One body for all the diaphragm valves of a chemical delivery system, whether worked by air or by hand. The liquid is HF, HCl, KOH or peroxide in water at up to 5.5 bar and 20 L/min, and purity matters.

Heights are from the axis of the two ports. These are opposite each other, G1/2, sealed on faces 27 mm from the centre; the fittings' threads are 10 long. The mounting face is at -23, held by two M5 screws 40 apart, across the flow, which enter it by 13 mm.

The diaphragm closes downward at height 24 with a face of 17 mm diameter and 346 N, and lifts 3. It flexes within 36 mm diameter. Its rim has a tongue, 39.1 to 42.9 mm in diameter, that reaches from height 27 to 25. The actuator screws on with M48 x 1.5, its skirt ending at 17.5, 53 mm across. 480 a year.

PTFE withstands all four liquids and adds nothing to them. It is turned from bar, then milled and ported. At 480 a year one shape for every valve pays, and a mould does not.

The 12 mm seat bore suits the lift: the gap under the raised diaphragm is 12 x π x 3 = 113 mm², the same as the bore. The seat ring, 12 to 17 mm, takes 346 N on 114 mm², or 3 MPa.

Inlet liquid rises through the seat into a 36 mm cavity. It leaves by a curved slot, 8 mm wide, which drops beside the seat into the outlet port. The slot's 161 mm² is more than the seat's, so it doesn't throttle. The inlet bore runs 29 mm deep to reach the seat bore; the outlet's stops at 17, short of it.

A groove 2 mm deep, 39 to 43 mm in diameter, takes the diaphragm's tongue. The foot is 54 mm square, with M5 threads 15 deep, because PTFE threads are weak.

The model, in OpenSCAD:

```openscad
// Valve body.

$fn = 96;

MOUNTING_TAP = [5, 15];
MOUNTING_PITCH = 0.8;
PORT_D = 20.96;
PORT_PITCH = 1.814;
PORT_DEPTH = 13;
PORT_BORE = 14;
PORT_RISE = 23;
SEAT_BORE = 12;
BODY_W = 54;
BODY_BASE = -PORT_RISE;
BODY_SHOULDER = 15;
BODY_TOP = 27;
BODY_SCREW = 20;
BONNET_THREAD = 48;
CAVITY_D = 36;
CAVITY_Z = 18;
SEAT_D = 17;
SEAT_Z = 24;
TONGUE_D = [39, 43];
TONGUE_H = 2;
WEIR_R = (SEAT_D + CAVITY_D) / 4;
WEIR_ANGLE = 30;
WEIR_W = 8;
WEIR_Z = 2;
VALVE_WAYS = [[-1, BODY_W / 2 + 2], [1, BODY_W / 2 - 10]];
SIDES = [-1, 1];
SKIRT_END = BODY_SHOULDER + 2.5;
eps = 0.01;

// The stock drill for a tapped hole.
function core_size(d, pitch) =
    d - pitch < 13 ? round(10 * (d - pitch)) / 10 : round(2 * (d - pitch)) / 2;

function polar(r, a) = r * [cos(a), sin(a)];

// A hole up along z from a face at z = 0.
module drill(d, depth) {
    translate([0, 0, -eps])
        cylinder(d = d, h = depth + eps);
}

// A blind thread, with two pitches of core hole under it.
module tap(d, pitch, depth) {
    drill(core_size(d, pitch), depth + 2 * pitch);
    drill(d, depth);
}

module port(depth) {
    tap(PORT_D, PORT_PITCH, PORT_DEPTH);
    drill(PORT_BORE, depth);
}

module plate(width, thickness, radius) {
    linear_extrude(thickness)
        offset(r = radius)
            square(width - 2 * radius, center = true);
}

// Bonnet thread, with a chamfered top and a relief at the shoulder
module neck() {
    r = BONNET_THREAD / 2;
    rotate_extrude()
        polygon([
            [0, 0], [r, 0],
            [r, BODY_SHOULDER], [r - 1, BODY_SHOULDER],
            [r - 1, SKIRT_END], [r, SKIRT_END],
            [r, BODY_TOP - 1], [r - 1, BODY_TOP], [0, BODY_TOP]
        ]);
}

module cavity() {
    rotate_extrude()
        polygon([
            [0, SEAT_Z], [SEAT_D / 2, SEAT_Z],
            [SEAT_D / 2, CAVITY_Z], [CAVITY_D / 2, CAVITY_Z],
            [CAVITY_D / 2, BODY_TOP + eps], [0, BODY_TOP + eps]
        ]);
}

module tongue_groove() {
    translate([0, 0, BODY_TOP - TONGUE_H])
        linear_extrude(TONGUE_H + eps)
            difference() {
                circle(d = TONGUE_D[1]);
                circle(d = TONGUE_D[0]);
            }
}

// An arc slot with round ends, centred on +x.
module slot_arc(r, angle, width) {
    w = width / 2;
    polygon(concat(
        [for (i = [-15:15]) polar(r + w, angle * i / 15)],
        [for (i = [1:47]) polar(r, angle) + polar(w, angle + i * 180 / 48)],
        [for (i = [-15:15]) polar(r - w, -angle * i / 15)],
        [for (i = [1:47]) polar(r, -angle) + polar(w, 180 - angle + i * 180 / 48)]
    ));
}

difference() {
    union() {
        translate([0, 0, BODY_BASE])
            plate(BODY_W, BODY_SHOULDER - BODY_BASE, 8);
        neck();
    }

    // Cavity, raised seat and the slot down to the outlet
    cavity();
    translate([0, 0, -5])
        cylinder(d = SEAT_BORE, h = SEAT_Z + 5 + eps);
    tongue_groove();
    translate([0, 0, WEIR_Z])
        linear_extrude(SEAT_Z)
            slot_arc(WEIR_R, WEIR_ANGLE, WEIR_W);

    for (way = VALVE_WAYS)
        translate([way[0] * BODY_W / 2, 0, 0])
            rotate([0, -90 * way[0], 0])
                port(way[1]);

    for (s = SIDES)
        translate([0, s * BODY_SCREW, BODY_BASE])
            tap(MOUNTING_TAP[0], MOUNTING_PITCH, MOUNTING_TAP[1]);
}
```
